One retaining piece is to serve four shaft ends on a tracked mower, 1,200 a year in all. At each end a central bolt pulls it against whatever sits on the shaft.

- Two top rollers: M10 bolt, 20 mm shaft, bearing inner ring 28.6 mm outside.
- The cutter's fixed axle: M10 bolt, 25 mm shaft, inner ring 33.6 mm outside.
- The engine pulley: 7/16 inch bolt (11.11 mm), 25.4 mm bore, at the bottom of a round recess of 34 mm.

The shafts end about 0.5 mm short of the faces to be clamped. At the cutter it holds up some 12 kg of turning parts; allow 1.5 kN for shocks. All four places get wet.

The tightest places set the sizes. The recess allows less than 34 mm outside, so I choose 32 mm. That gives 3.3 mm of overlap all round on the pulley's 25.4 mm bore, and it stays on the 33.6 mm ring at the cutter. The hole is 11.5 mm, which passes the 7/16 inch bolt and still centres well enough on M10.

The piece bridges an open shaft end, so it must not dish under the bolt. It is 4.76 mm thick, laser-cut from S700MC plate (700 N/mm²), tumbled and zinc plated.

In mild steel it would miss that need. On the pulley the lever from the edge of the 16 mm bolt head to the edge of the bore is 4.7 mm, so at 235 N/mm² the piece would yield right through at 2π × 10.25 × 4.76² × 235 / (4 × 4.7) = 18 kN. The 7/16 inch bolt, tightened to 70 N m, pulls about 70 / (0.2 × 0.01111) = 31.5 kN. In S700MC the same thickness yields right through only at 18 × 700 / 235 = 54 kN, 1.7 times the bolt's pull.

Using one size has a price. On the top rollers it reaches 1.7 mm past the 28.6 mm ring all round, over the bearing's seal. That works only with bearings whose seals sit below the ring's face, so this has to be checked on delivery.

The part in FreeCAD (millimetres):

```python
"""End washer."""

import FreeCAD as App
import Part
from FreeCAD import Vector

T_FOLD = 4.76
END_WASHER = (32, T_FOLD)


def ring(bore_d, outside_d, length):
    return Part.makeCylinder(outside_d / 2, length).cut(Part.makeCylinder(bore_d / 2, length))


def make_end_washer():
    """Cut from S700MC plate; mild steel would dish under the engine pulley's bolt"""
    return ring(11.5, *END_WASHER)


result = make_end_washer()
Part.show(result)
```
